An M10 x 30 bolt, 16 mm across flats and tightened to 25 kN, holds a clamp's foot on a welding table from below, and this part sits under its head and centres it in the table's hole. Holes are 16 to 16.2 mm with chamfered rims, in plate 12 to 15 mm thick with a yield of 235 MPa; the same part must also serve on 3 to 6 mm tops, without centring, and with no table at all when the clamp is stowed. Measured from the foot's face, the bolt must enter at least 8 mm and at most 14 mm in every case. Plan for 5,000 a year in a damp workshop.

Two ways round, one part covers every case. With its shank up in the hole, only the 5 mm flange takes up bolt length: 13 mm engage on a 12 mm plate and 10 mm on 15 mm. Turned over, its full length is a spacer. Stowed, that length must be at least 30 - 14 = 16 mm, and on a 6 mm top at most 30 - 6 - 8 = 16 mm, so it is 16 mm.

The shank is 15.9 mm across, to centre in the hole, and 11 mm long, so it never reaches through a 12 mm plate and lifts the foot. The flange is 24 mm across and presses on the plate with about 25,000 / 217 = 115 MPa before the rim's chamfer, about half its yield.

The R0.4 root sits in the hole's chamfer, so the flange lies flat. I turn the shank, flange and 10.5 mm bore from C45 bar in one chucking, which keeps them concentric, then part off and zinc plate.

CAD program (CadQuery, mm):

```python
"""Washer."""

import cadquery as cq

WASHER_BORE, WASHER_D, WASHER_T, WASHER_R, WASHER_CHAMFER = 10.5, 24, 5, 0.4, 0.4
WASHER_SHANK_D, WASHER_L = 15.9, 16

shank = cq.Workplane("XY").circle(WASHER_SHANK_D / 2).extrude(WASHER_L)

washer = (
    cq.Workplane("XY")
    .circle(WASHER_D / 2)
    .extrude(WASHER_T)
    .edges("%CIRCLE")
    .chamfer(WASHER_CHAMFER)
    .union(shank)
)
washer = washer.edges(cq.selectors.RadiusNthSelector(0)).edges("<Z").fillet(WASHER_R)
washer = washer.faces(">Z").edges().chamfer(WASHER_CHAMFER)
washer = washer.faces(">Z").workplane().hole(WASHER_BORE)

result = washer
```
